A split current transformer has a removable lower housing. This part is its front half, joined permanently to a rear half on the middle plane. Heights are from the base, sideways positions from the centre.
- Outside: 114 wide, 33 high, 18 mm from middle plane to face.
- It holds a loose U-shaped core, 82 wide, of 10 x 20 mm section, underside at 8, leg ends at 26. The core must rise 1.5 and drop 0.7 mm, then stop.
- Two leaf springs, centred at ±20, push the core up with about 33 N each. They are 20 mm wide and stand at 2.6.
- Two sleeves of the upper housing enter from above: 28.3 to 54 sideways, 14 mm to the front, down to 27.5. From 41.5 outwards they continue to 8.5. Front ribs at ±52 are 1.6 wide and 1.2 proud.
- M4 cross screws at ±45.5, height 13.5.
- Indoors, 75 °C, UL 94 V-0; 30,000 a year.

The shell has to guide a sprung core and admit the sleeves, all within one straight mould pull. I mould it in V-0 polycarbonate with 2.2 mm walls, 1° of draft and 1.4 mm ribs.

Ribs at ±9 and ±27 stop the core's rise. They reach the middle plane, so one shell can hold the sprung core until the other is on. Fences at 0 and ±40 pocket the springs. They end at 7.3, so the middle one stops the core after 0.7 mm of drop. A long rib between the core's legs guides it with 0.3 mm a side. Small ramps lead the spring feet up to level lands.

The sleeve openings have 0.3 mm of slack. Notches 3.2 mm wide pass the front ribs; only this half has them, so a reversed housing won't close. Round the 4.2 mm screw holes, pads stand 0.15 mm off the sleeves and take the screws' squeeze. A ridged lip, 1 mm wide, gives the ultrasonic weld its melt and runs between the sleeve openings.

The part in CadQuery (millimetres):

```python
"""Front yoke shell: the front half of the lower housing.

It lies with its seam (the middle plane) on z = 0 and its face upward; y is the height above the base, x the sideways position.
The tongues are the outer parts of the sleeves, which run on down past the screws.
"""

from math import radians, tan
import cadquery as cq

WIDTH, DEPTH = 114, 36
YOKE_H = 33
CORNER_R, EDGE_R = 6, 2
WALL, RIB, INSIDE_R = 2.2, 1.4, 0.3
DRAFT = 1
RIB_DRAFT = 0.5
LEAD_IN = 30
PLAY, SLACK = 0.2, 0.3  # a side: over short spans; over long ones and round cut or bent metal
LIP_W = 1
STEP_DEPTH = 1.4
RIDGE_H, MELT = 0.4, 0.25  # energy director on the lip, and how much of it the weld melts away
FACE = DEPTH / 2
ROOM = FACE - WALL
GROOVE_INSET, GROOVE_W, RECESS = 3, 1.8, 0.4
P_PLAQUE = (11.5, 8)
PLAQUE_R = 0.8
YOKE_PLAQUE_Y = 11.5
CORE_BUILD = 10
CORE_W = 20
LEG_X = 36
CORE_BOTTOM = 8
CORE_CUT = 26
CORE_IN = LEG_X - CORE_BUILD / 2
CORE_LIFT, CORE_DROP = 1.5, 0.7  # travel of the closing core up and down to its stops
CORE_RIB_X = 9
STOP_RIB_X = 27
RIB_GAP = 5
STOP_LEAD = 1
SLEEVE_IN, SLEEVE_OUT, SLEEVE_D = 28.3, 54, 28  # below the split
SLEEVE_END = 27.5
SLEEVE_X, SLEEVE_W = (SLEEVE_IN + SLEEVE_OUT) / 2, SLEEVE_OUT - SLEEVE_IN
GUIDE_X, GUIDE_W, GUIDE_H = 52, 1.6, 1.2  # a rib on the tongues' fronts lets the yoke on one way round only
SCREW_X, SCREW_Z = 45.5, 13.5
SCREW_HOLE = 4.2
LEAF_X = 20
LAND_L, LAND_W, LAND_H = 12, 2.6, 0.4  # level lands under the leaves' feet
LEAF_SEAT = WALL + LAND_H
TIP = 0.5


def band(width, bottom, top, x=0):
    """A rectangle between two heights on the centre line, or a pair of them at +x and -x."""
    points = [(at, (bottom + top) / 2) for at in sorted({-x, x})]
    return cq.Workplane("XY").pushPoints(points).rect(width, top - bottom)


def outline(top, inset=0):
    """The yoke's front up to a height, drawn in from its outside."""
    x, r = WIDTH / 2 - inset, CORNER_R - inset
    return (
        cq.Workplane("XY")
        .moveTo(-x, top)
        .lineTo(-x, CORNER_R)
        .tangentArcPoint((r, -r))
        .lineTo(x - r, inset)
        .tangentArcPoint((r, r))
        .lineTo(x, top)
        .close()
    )


def screw_circles(d, height=SCREW_Z):
    """A circle at each thumb screw."""
    return cq.Workplane("XY").pushPoints([(-SCREW_X, height), (SCREW_X, height)]).circle(d / 2)


def drafted(sketch, start, end, draft=DRAFT):
    """Extrudes a sketch from z = start to z = end, narrowing on the way."""
    solid = sketch.extrude(abs(end - start), taper=draft)
    if end < start:
        solid = solid.mirror("XY")
    return solid.translate((0, 0, start))


def case_form():
    """Solid half of the yoke: rounded edges and a border groove, except along the split."""
    form = drafted(outline(YOKE_H), 0, FACE).faces(">Z").edges("not >Y").fillet(EDGE_R)
    groove = (
        outline(YOKE_H, GROOVE_INSET)
        .extrude(RECESS, both=True)
        .cut(outline(YOKE_H, GROOVE_INSET + GROOVE_W).extrude(RECESS, both=True))
    )
    return form.cut(groove.translate((0, 0, FACE)))


def weld_lip():
    """A front shell's ridged lip, unbroken from opening to opening."""
    outer, inner = WALL - LIP_W, WALL
    x_out, r_out = WIDTH / 2 - outer, CORNER_R - outer
    x_in, r_in = WIDTH / 2 - inner, CORNER_R - inner
    end = SLEEVE_END - PLAY
    around = (
        cq.Workplane("XY")
        .moveTo(-x_out, end)
        .lineTo(-x_out, CORNER_R)
        .tangentArcPoint((r_out, -r_out))
        .lineTo(x_out - r_out, outer)
        .tangentArcPoint((r_out, r_out))
        .lineTo(x_out, end)
        .lineTo(x_in, end)
        .lineTo(x_in, CORNER_R)
        .tangentArcPoint((-r_in, -r_in))
        .lineTo(-x_in + r_in, inner)
        .tangentArcPoint((-r_in, r_in))
        .lineTo(-x_in, end)
        .close()
    )
    between = band(2 * (SLEEVE_X - (SLEEVE_W + 3 * WALL) / 2 - PLAY), YOKE_H - inner, YOKE_H - outer)
    return [
        drafted(run, 0, -STEP_DEPTH - MELT).faces("<Z").edges().chamfer(RIDGE_H)
        for run in (around, between)
    ]


def yoke_room(hole):
    """The inside of a yoke shell, less its ribs and bosses, with the holes for the thumb screws or their nuts."""
    stop = CORE_BOTTOM + CORE_BUILD + CORE_LIFT + CORE_W / 2 * tan(radians(DRAFT))
    room = drafted(outline(YOKE_H - WALL, WALL), 0, ROOM).faces(">Z").edges().fillet(INSIDE_R)
    # Ribs stop the closing core's lift. They reach the seam, so that one shell holds the sprung core until the other is on
    for x in (CORE_RIB_X, STOP_RIB_X):
        room = room.cut(drafted(band(RIB, 0, YOKE_H, x=x), ROOM, 0, RIB_DRAFT))
    room = room.union(drafted(band(2 * CORE_IN, WALL, stop), 0, CORE_W / 2 + SLACK))
    room = room.union(drafted(band(2 * CORE_IN, CORE_BOTTOM, stop + STOP_LEAD), 0, RIB_GAP, LEAD_IN))
    # A long rib guides the core; fences pocket the springs, and the middle one stops the core's drop
    room = room.cut(
        drafted(band(2 * (CORE_IN - SLACK), CORE_CUT - 2 * RIB, CORE_CUT - RIB), ROOM, RIB_GAP, RIB_DRAFT)
    )
    for x in (0, 2 * LEAF_X):
        room = room.cut(drafted(band(RIB, 0, CORE_BOTTOM - CORE_DROP, x=x), ROOM, RIB_GAP, RIB_DRAFT))
    for n in (-1, 0, 1):  # ramps lead the springs' feet up to their lands
        ramp = (
            cq.Workplane("YZ", origin=(2 * n * LEAF_X, 0, 0))
            .polyline([
                (WALL, WALL),
                (LEAF_SEAT, CORE_W / 2 - LAND_W),
                (LEAF_SEAT, CORE_W / 2),
                (LEAF_SEAT + SLACK, ROOM),
                (WALL, ROOM),
            ])
            .close()
            .extrude(LAND_L / 2, both=True)
        )
        room = room.cut(ramp)
    # Openings for the sleeves, and pads that bear on the tongues
    room = room.union(
        drafted(band(SLEEVE_W + 2 * SLACK, SLEEVE_END, YOKE_H + 1, x=SLEEVE_X), 0, SLEEVE_D / 2 + SLACK)
    )
    room = room.cut(drafted(screw_circles(hole + 4 * RIB), ROOM, (SLEEVE_D + SLACK) / 2, LEAD_IN))
    return room.union(drafted(screw_circles(hole), FACE, SLEEVE_D / 2, -RIB_DRAFT))


def front_yoke_room():
    """With notches for the ribs on the tongues."""
    notches = drafted(
        band(2 * GUIDE_W, SLEEVE_END, YOKE_H + 1, x=GUIDE_X), SLEEVE_D / 2, SLEEVE_D / 2 + GUIDE_H + 2 * PLAY
    )
    return yoke_room(SCREW_HOLE).union(notches)


def yoke_shell(room):
    """What the front and rear shells of the yoke have in common."""
    plaque = (  # sunk field for the primary mark
        cq.Workplane("XY", origin=(0, YOKE_PLAQUE_Y, FACE))
        .rect(*P_PLAQUE)
        .extrude(-RECESS)
        .edges("|Z")
        .fillet(PLAQUE_R)
    )
    return case_form().cut(room).cut(plaque)


shell = yoke_shell(front_yoke_room())
shell = shell.cut(drafted(screw_circles(SCREW_HOLE + 2 * TIP), FACE, FACE - 2 * TIP, 45))  # countersinks
for lip in weld_lip():
    shell = shell.union(lip)

result = shell
```
